Each corner of a robot's hood shows a status light through a slot that wraps round it. Design the piece that fills the slot from behind and spreads the light.

- Datum: the corner's centre in plan, and the top of the roof plate on which the piece stands.
- Skin: outer radius 100, 2 mm thick, with straight sides beyond the quarter circle.
- Slot: 12 high from the datum up, ending 13 past the curve on one side and 15 on the other.
- A ring plate closes the space 19 above the datum.
- A self-adhesive LED strip, 10 high and 2.5 thick, is stuck to the back.
- No load; it must stay put when the hood is handled. Indoors.
- 800 a year.

A thin strip bent round the corner would need a heated form and would spring back from the skin. Cutting the curve out of thick plate avoids both: the plan shape is laser-cut from 15 mm opal acrylic, and the plate's thickness becomes the lens's height.

Its outer radius is 97.9, which leaves 0.1 to the inside of the skin, so the slot looks filled. At 15 high it covers the 12 slot with 3 to spare at the top, and keeps 4 under the ring plate. Straight tails of 25 run on past the curve at both ends, at least 10 beyond the slot, so no bare end shows.

The band is 8 wide. That puts 8 of opal material between the LEDs and the slot to even out the bright spots, and gives the lens a broad foot to bond to the roof. The inner face follows the same curve, so the LED strip lies smoothly on it.

The model, in build123d:

```python
"""Light lens."""

from build123d import *

BODY_L, BODY_W, CORNER_R = 1192, 700, 100
END_X, SIDE_Y = BODY_L / 2, BODY_W / 2
CORNER_X, CORNER_Y = END_X - CORNER_R, SIDE_Y - CORNER_R
SKIN_T = 2
LIGHT_X = 483
LIGHT_Y = 235
LENS_T = 15
LENS_W = 8
LENS_LAP = 10
outer = CORNER_R - SKIN_T - 0.1
width = LENS_W
lap = LENS_LAP
height = LENS_T

x0, y0 = LIGHT_X - CORNER_X - lap, LIGHT_Y - CORNER_Y - lap
with BuildPart() as band:
    with BuildSketch():
        with Locations((-CORNER_R, -CORNER_R)):
            RectangleRounded(2 * (CORNER_R + outer), 2 * (CORNER_R + outer), outer)
            RectangleRounded(2 * (CORNER_R + outer - width), 2 * (CORNER_R + outer - width), outer - width, mode=Mode.SUBTRACT)
        with Locations((min(x0, y0), min(x0, y0))):
            Rectangle(2 * CORNER_R, 2 * CORNER_R, align=Align.MIN, mode=Mode.INTERSECT)
    extrude(amount=height)

result = band.part
```
